Seventeen 24 mm sleeves slide out through the front of a drill block, on a 32 mm grid. Each has a seal of 24 x 30 mm in a recess that is flush with the block's face, and air at 7 bar pushes it outward; this part keeps all of them in. From the corner spindle, the sleeves stand at 0 to 224 mm across and 0 to -160 mm down, with others at (96, -64), (96, 32), (96, 64) and (-32, -64). Four 8 mm rods pass at (96, -42), (118, 32), (118, 64) and (-32, -42). A block screw with a 10 mm head at (48, -32) and an air fitting at (160, -64) must stay free. A tool housing comes within 14 mm of the face. Below it turns a 100 mm saw blade, centred 96 mm across and lying level at -108 to -112 mm; its rim comes within 2 mm of the face. We build 300 blocks a year amid wood dust.

Air pushes each seal out with π/4 x (30² - 24²) x 0.7 = 178 N, so 3.0 kN in all. Seventeen separate rings would need far more screws; one plate does it with twelve M4 screws spread between the sleeves, at 250 N each on average.

It is 4 mm aluminium, laser-cut. With its low button heads it stays well clear of the tool housing. The sleeve holes are 25 mm: 0.5 mm clear of the sleeve all round, while 2.5 mm of each seal's 3 mm width is still covered.

The outline follows the sleeves instead of filling a rectangle, which leaves the air fitting free. Under the tool housing it ends at -100 mm, 8 mm short of the saw blade, which would cut into a plate that reached further down. The block screw at (48, -32) lies inside the outline, so it gets an 11 mm hole. The four rods pass through 9 mm holes, since they are guided elsewhere.

The model, in FreeCAD:

```python
"""Seal retainer. Holds the sleeves' seals in against the air."""

import FreeCAD as App
import Part
from FreeCAD import Vector

X = Vector(1, 0, 0)


def size(span):
    return span[1] - span[0]


CLEAR = {3: 3.4, 4: 4.5, 5: 5.5, 6: 6.6, 8: 9, 10: 11, 12: 13.5}
COUNTERBORE = {3: 6.5, 4: 8, 5: 10, 6: 11, 8: 15, 10: 18}
GRID, ROW_COUNT, COLUMN_COUNT = 32, 8, 6
FACE_CELLS = [(i, 0) for i in range(ROW_COUNT)] + [(0, -j) for j in range(1, COLUMN_COUNT)]
SAW_CELL = (3, -2)
EDGE_CELLS = [(3, 1), (3, 2), (-1, -2)]
ANGLE_CELLS = [SAW_CELL] + EDGE_CELLS
CELLS = FACE_CELLS + ANGLE_CELLS
SLEEVE_D = 24
RETAINER_X = (-4, 0)
RETAINER_OUTLINE = [(-30, -184), (34, -184), (34, -100), (130, -100), (130, -32), (250, -32), (250, 32), (130, 32), (130, 88), (66, 88), (66, 32), (-30, 32), (-30, -28), (-54, -28), (-54, -100), (-30, -100)]
RETAINER_SPOTS = [(-20, 20), (48, 22), (176, 22), (240, -20), (144, -22), (80, -22), (22, -48), (22, -144), (-32, -88), (76, 48), (116, 80), (96, -88)]
TORQUE_ROD_AT = 22
TORQUE_ROD_D = 8
STACK_SPOTS = [(-40, -168), (-40, 72), (48, 72), (236, 72), (236, -168), (150, -168), (150, 40), (48, -32)]


def prism(points, span, r):
    """A polygon drawn in (y, z), extruded over a span of x; r is the radius of its corners."""
    corners = [Vector(span[0], y, z) for y, z in points]
    solid = Part.Face(Part.makePolygon(corners + corners[:1])).extrude(X * size(span))
    edges = [e for e in solid.Edges if e.BoundBox.XLength > size(span) / 2]
    return solid.makeFillet(r, edges)


def bores(points, d, span):
    """Cylinders along x at points in (y, z)."""
    return [Part.makeCylinder(d / 2, size(span), Vector(span[0], y, z), X) for y, z in points]


def axes(cells):
    return [(i * GRID, j * GRID) for i, j in cells]


def torque_rod_spot(cell):
    """The torque rod stands off the spindle, along the cross spindle."""
    y, z = cell[0] * GRID, cell[1] * GRID
    return (y + TORQUE_ROD_AT, z) if cell[1] > 0 else (y, z + TORQUE_ROD_AT)


part = prism(RETAINER_OUTLINE, RETAINER_X, 5)
holes = bores(axes(CELLS), SLEEVE_D + 1, RETAINER_X)
holes += bores([STACK_SPOTS[-1]], COUNTERBORE[6], RETAINER_X)
holes += bores([torque_rod_spot(c) for c in ANGLE_CELLS], TORQUE_ROD_D + 1, RETAINER_X)
holes += bores(RETAINER_SPOTS, CLEAR[4], RETAINER_X)

result = part.cut(holes)
Part.show(result)
```
